Each air cylinder of a swivel unit needs a removable end closure, two per unit and 1,200 a year. Measured inward from the body's end face, the body offers a 33.8 mm seal seat 2.2 mm deep and then an M33 × 1 thread to 9 mm. A cylinder sleeve of 28.6 mm outside diameter ends 0.5 mm below the face and must fit inside the closure. The chamber holds 8 bar, which puts about 720 N on the closure. An identical closure sits 42 mm away, centre to centre. Fitters remove it for seal changes, and the unit is washed down.

At 8 bar the force is 897 mm² × 0.8 MPa = 718 N, which is light for an M33 thread. About 4.5 mm of full engagement is enough, so the skirt goes only 7.5 mm into the body. Its 28.7 mm bore slips over the sleeve.

The rim is 41 mm across and seats on the body's face, leaving 1 mm to the neighbouring cap. Just under the rim, a groove with a 31.4 mm floor leaves 1.2 mm for a 1.5 mm O-ring, a squeeze of 20%.

With so little room between caps, a spanner can't get round them. I use a central 6 mm hexagon socket, 5 mm deep. The dome rises 13 mm, which leaves about 5 mm of metal under the socket's pilot hole. The cap is turned from 6061-T6 in two chuckings, broached and anodised.

The model, in CadQuery:

```python
"""Domed cap. z runs outward along the cylinder's axis, and the body's end face lies at z = 63."""

import math
import cadquery as cq

DRILL_POINT = 140


def point_of(d, angle=DRILL_POINT):
    return d / 2 / math.tan(math.radians(angle / 2))


BODY_END = 63
CAP_THREAD = 33
SLEEVE_WAIST = 28.6
DIAL_D = 41
DOME_RIM, DOME_TOP, CAP_START, CAP_KEY = 65.5, 76, 55.5, 6
KEY_DEPTH = 5
DOME_RADIUS = ((DIAL_D / 2) ** 2 + (DOME_TOP - DOME_RIM) ** 2) / (2 * (DOME_TOP - DOME_RIM))

# (diameter, z)
CAP_INSIDE = [
    (0, BODY_END),
    (SLEEVE_WAIST + 0.1, BODY_END),
    (SLEEVE_WAIST + 0.1, CAP_START + 0.5),
    (SLEEVE_WAIST + 1.1, CAP_START),
]
CAP_OUTSIDE = [
    (CAP_THREAD - 1.6, CAP_START),
    (CAP_THREAD, CAP_START + 0.8),
    (CAP_THREAD, BODY_END - 2),
    (CAP_THREAD - 1.6, BODY_END - 2),  # thread relief groove
    (CAP_THREAD - 1.6, BODY_END),
    (DIAL_D - 0.6, BODY_END),
    (DIAL_D, BODY_END + 0.3),
    (DIAL_D, DOME_RIM),
]
PILOT_D, PILOT_DEPTH = CAP_KEY - 0.1, KEY_DEPTH + 1.5

half_angle = math.asin(DIAL_D / 2 / DOME_RADIUS) / 2
dome_middle = (
    DOME_RADIUS * math.sin(half_angle),
    DOME_TOP - DOME_RADIUS * (1 - math.cos(half_angle)),
)

cap = (
    cq.Workplane("XZ")
    .polyline([(d / 2, z) for d, z in CAP_INSIDE + CAP_OUTSIDE])
    .threePointArc(dome_middle, (0, DOME_TOP))
    .close()
    .revolve(360, (0, 0, 0), (0, 1, 0))
)

# The drill that goes first
pilot = (
    cq.Workplane("XZ")
    .polyline([
        (0, DOME_TOP),
        (PILOT_D / 2, DOME_TOP),
        (PILOT_D / 2, DOME_TOP - PILOT_DEPTH),
        (0, DOME_TOP - PILOT_DEPTH - point_of(PILOT_D)),
    ])
    .close()
    .revolve(360, (0, 0, 0), (0, 1, 0))
)

# Hexagon socket, sized across the flats
key = (
    cq.Workplane("XY")
    .workplane(offset=DOME_TOP - KEY_DEPTH)
    .polygon(6, CAP_KEY / math.cos(math.radians(30)))
    .extrude(KEY_DEPTH)
)

result = cap.cut(pilot).cut(key)
```
